Behind the flame of a propane heater, one part has to carry the gas nozzle, the flame sensor and the spark electrode.

Measure from the burner's axis, on the rear face of the flame holder plate:

- The plate has a 30 mm air hole in the middle. It offers two 2.6 mm holes for tapping screws, 57 mm each side of the axis.
- The nozzle has an M8 x 1 shank 10 mm long, on the axis. Its tip should end 6 mm behind the plate, with air free to reach it from the sides.
- The thermocouple, M8 x 1, passes through the plate 33 mm to one side.
- The electrode's 7 mm ceramic passes 33 mm to the other side. Its flange has a 4 mm hole for a 3.5 mm screw, 12 mm nearer the axis. Its 2 mm wire sparks to the rim of the flame spreader, a 56 mm disc on the axis, welded in front of the plate.
- A clip for the sensor leads needs a 3.5 mm screw near the nozzle.
- Radiant heat from the burner, fan air from behind. 50,000 a year.

A 10 mm shank whose tip ends 6 mm from the plate puts the nozzle's seat 16 mm behind it. A hat-shaped strip does this in one piece: a flat bridge, two legs and two feet. It is 18 mm wide, so air reaches the jet freely from both open sides.

I use 430 stainless steel, 1.2 mm thick, which stands the heat without nickel's cost. A progressive die pierces and folds it, with one inside radius of 1.8 mm at all bends, and overbends for springback.

Three 8.4 mm holes, at the centre and 33 mm to each side, take nozzle, thermocouple and electrode. Each leaves 4.8 mm of strip beside it. Piercing them and the screw holes in one tool keeps the electrode's nominal distance from the axis, which gives a spark gap of 33 - 1 - 28 = 4 mm. The screws have 0.25 mm of play each way in the electrode's flange and as much in the feet, so the gap can come out at 3.5 to 4.5 mm, besides the error of the spreader's welds. Gauge it once the feet are screwed down, and bend the wire if need be. The electrode and the lead clip are held by tapping screws in 2.6 mm holes, so they need no nuts. The feet have 4 mm clearance holes.

The part in CadQuery (millimetres):

```python
"""Nozzle bracket.

The origin is on the burner's axis, on the bridge's rear face, and z points rearward:
the flame holder plate's rear face lies at z = -16. The thermocouple is at -x, the electrode at +x.
"""

import cadquery as cq

PILOT = {2.9: 2.2, 3.5: 2.6, 4.2: 3.2}
CLEAR = {3: 3.4, 3.5: 4, 4: 4.5, 4.2: 4.8}
BRIDGE_H, BRIDGE_T, BRIDGE_SCREW, PROBE, PROBE_HOLE, ELECTRODE_SCREW = 16, 1.2, 57, 33, 8.4, 12
CLIP_SCREW = -13


def hat(x, end, h, t, width, r):
    """A strip that is folded alike on both sides of x = 0, bent to the inside radius r."""
    outer, inner = x + t / 2, x - t / 2
    half = [(outer, 0), (outer, t - h), (end, t - h), (end, -h), (inner, -h), (inner, -t)]
    strip = (
        cq.Workplane("XZ")
        .polyline(half + [(-px, pz) for px, pz in half[::-1]])
        .close()
        .extrude(width / 2, both=True)
    )

    def at_bend(edge):
        return abs(edge.Center().x) < x + t

    def inside(edge):
        return t / 2 - h < edge.Center().z < -t / 2

    strip = strip.edges("|Y").filter(lambda e: at_bend(e) and inside(e)).fillet(r)
    return strip.edges("|Y").filter(lambda e: at_bend(e) and not inside(e) and (
        abs(e.Center().z) < 1e-4 or abs(e.Center().z + h) < 1e-4
    )).fillet(r + t)


t, x = BRIDGE_T, BRIDGE_SCREW - 9
bracket = (
    hat(x, BRIDGE_SCREW + 6, BRIDGE_H, t, 18, 1.5 * t)
    .faces(">Z")
    .workplane(origin=(0, 0, 0))
    .pushPoints([(-PROBE, 0), (0, 0), (PROBE, 0)])
    .hole(PROBE_HOLE)
    .pushPoints([(PROBE - ELECTRODE_SCREW, 0), (CLIP_SCREW, 0)])
    .hole(PILOT[3.5])
    .pushPoints([(-BRIDGE_SCREW, 0), (BRIDGE_SCREW, 0)])
    .hole(CLEAR[3.5])
)

result = bracket
```
